A drone's battery, 950 g and 58 mm wide, is strapped down on a flat plate. We need something between them that stops it from sliding and keeps it off the screw heads.

With the craft's centre as datum and x toward the tail, the battery covers x = -97 to 67 mm, and the plate is 48 mm wide at most, 44 mm at the strap notches and 42 mm from x = -46 to -82. Along its middle it has windows: three 14 mm wide, at x = -72 to -48, -29 to -7 and 7 to 29, and one 22 mm wide at 46 to 62. Button heads, 5.7 mm across and 1.65 mm high, stand on the plate at (±35, ±19) and (-83, ±14.5). The battery mustn't rock onto them, even in a 3 g landing, which presses it down with 28 N.

The screws have to stay reachable with the part in place. It must stay on the plate when the battery is changed. Quantity: 10,000 a year.

Sliding and rocking both call for a soft, wide seat. I choose 3 mm self-adhesive rubber, which stands 1.35 mm above the 1.65 mm screw heads and stays on the plate when the battery comes off.

The pad is 120 x 40 mm and runs from x = -78 to 42. Its edges lie 20 mm from the centreline, outside the middle screws' centres at 19 mm, so the battery is supported out past them. Four notches, 7 mm wide, leave those heads free for a key. The front edge stops short of the screws at x = -83.

The pad covers some 4,700 mm², of which the plate's windows leave about 3,700 mm² backed. 28 N over that is only 0.0075 MPa, so the rubber hardly sinks.

The outline is flat with rounded corners, and a steel-rule die cuts it from the roll in one stroke.

CAD program (CadQuery, mm):

```python
"""Battery pad, drawn about its own middle, which lies at x = PAD_X from the craft's centre; z = 0 is the face stuck to the plate."""

import cadquery as cq

STANDOFFS = ((85, 11), (35, 19), (-35, 19), (-83, 14.5))
PAD_L, PAD_T, PAD_X = 120, 3, -18
PAD_W, PAD_NOTCH = 40, 7  # wide, so that the battery can't rock onto the screw heads, and notched round them

edge, floor = PAD_W / 2, STANDOFFS[1][1] - PAD_NOTCH / 2

notches = (
    cq.Workplane("XY")
    .pushPoints([(x - PAD_X, side * edge) for x, _ in STANDOFFS[1:3] for side in (1, -1)])
    .rect(PAD_NOTCH, 2 * (edge - floor))
    .extrude(PAD_T)
    .edges("|Z")
    .fillet(2)
)

pad = cq.Workplane("XY").box(PAD_L, PAD_W, PAD_T, centered=(True, True, False)).cut(notches)
# mouths of the notches
pad = pad.edges("|Z").edges(">Y or <Y").edges("not(<X or >X)").fillet(1)
# corners of the pad
pad = pad.edges("|Z").edges("<X or >X").fillet(2)

result = pad
```
